Wanted: the gear that a micro servo turns to tilt a blimp's two propellers. The servo moves 90 degrees and the propellers must move 180.

Datum: the servo's output axis, heights from the underside of the servo's ears.

- Mating pinion: 18 teeth, module 1, 20 degrees, centre 27 mm away, face from 11 to 17 mm high. The centre distance is fixed and can't be adjusted.
- Servo horn: two arms, 25 mm over all, 4 mm wide and 1.5 mm thick, with its top at 14.5 mm. Its hub is 7 mm across and starts at 10.5 mm. An M2 screw goes into its middle.
- The servo's case reaches up to 10 mm.
- One of the servo's own fixing screws lies 8.5 mm from the axis, and a driver must reach it with the gear on. This is done at the end of the servo's travel where the horn's arms lie square, within 3 degrees, to the line from the axis to this screw.

Stall torque is 0.15 N·m. We build 100 a year and run them dry, indoors.

A ratio of 2 against 18 teeth gives 36 teeth of module 1, and the pitch radii of 18 and 9 mm add up to the 27 mm. I print the gear lying flat in PA12, so that the teeth lie within the layers. It runs dry, and needs no tool.

The teeth are thinned by 0.15 mm to give backlash, because the centre distance can't be set. At stall a tooth carries 0.15 / 0.018 = 8.3 N. On a face 5 mm wide that bends it with about 8.3 / (5 x 1 x 0.37) = 4.5 MPa, which is little for this nylon.

The gear lies from 11.5 to 16.5 mm, inside the pinion's face. A pocket with 0.15 mm of play takes the horn and carries the torque, so the screw only holds the gear on. Above the horn 2 mm of material remain. Two 7 mm holes, 8.5 mm from the axis, let the driver through.

The part in build123d (millimetres):

```python
"""Servo wheel. Its pocket keys it on the servo's horn, and the horn's own screw holds both.
z = 0 is the gear's underside, 11.5 mm above the underside of the servo's ears; the horn's arms lie along x."""

import math
from build123d import *

MODULE = 1
WHEEL_TEETH = 36
BACKLASH = 0.15
WHEEL_WIDTH = 5
WHEEL_RIM = 4
SERVO_MIDDLE = 5.5
SERVO_SCREWS = 28
WHEEL_SEAT = 11.5
HORN_TOP, HORN_THICK, HORN_SPAN, HORN_WIDTH, HORN_HUB_D, HORN_PLAY = 14.5, 1.5, 25, 4, 7, 0.15  # the servo's own two-armed horn
SCREW_HOLE = 2.4
LOW = (Align.CENTER, Align.CENTER, Align.MIN)


def sin(degrees):
    return math.sin(math.radians(degrees))


def cos(degrees):
    return math.cos(math.radians(degrees))


def polar(radius, degrees):
    return (radius * cos(degrees), radius * sin(degrees))


SERVO_HOLES = [(0, SERVO_MIDDLE + way * SERVO_SCREWS / 2) for way in (-1, 1)]


def gear_outline(teeth):
    """Involute teeth of 20 degrees, the first on +x."""
    pitch = MODULE * teeth / 2
    base, tip, root = pitch * cos(20), pitch + MODULE, pitch - 1.25 * MODULE
    involute = lambda r: math.degrees(math.tan(math.acos(base / r)) - math.acos(base / r))
    half = lambda r: 90 / teeth - math.degrees(BACKLASH / pitch / 2) + involute(pitch) - involute(max(r, base))
    foot = max(base, root)
    with BuildSketch() as outline:
        with BuildLine():
            for k in range(teeth):
                at, step = 360 * k / teeth, 360 / teeth
                for way in (-1, 1):
                    ThreePointArc(*(polar(r, at + way * half(r)) for r in (foot, pitch, tip)))
                    if foot > root:
                        Line(polar(root, at + way * half(root)), polar(foot, at + way * half(root)))
                ThreePointArc(*(polar(tip, at + way * half(tip)) for way in (-1, 0, 1)))
                ThreePointArc(*(polar(root, a) for a in (at + half(root), at + step / 2, at + step - half(root))))
        make_face()
    return outline.sketch


def horn_outline(play):
    with BuildSketch() as outline:
        SlotOverall(HORN_SPAN + 2 * play, HORN_WIDTH + 2 * play)
        Circle(HORN_HUB_D / 2 + play)
    return outline.sketch


depth = HORN_TOP - WHEEL_SEAT
with BuildPart() as wheel:
    extrude(gear_outline(WHEEL_TEETH), WHEEL_WIDTH, dir=(0, 0, 1))
    Cylinder(MODULE * WHEEL_TEETH / 2 - WHEEL_RIM, depth - HORN_THICK, align=LOW, mode=Mode.SUBTRACT)
    extrude(horn_outline(HORN_PLAY), depth, mode=Mode.SUBTRACT)
    Hole(SCREW_HOLE / 2)
    with PolarLocations(-SERVO_HOLES[0][1], 2, 90):  # a driver reaches the servo's lower screw through these
        Hole(3.5)

result = wheel.part
```
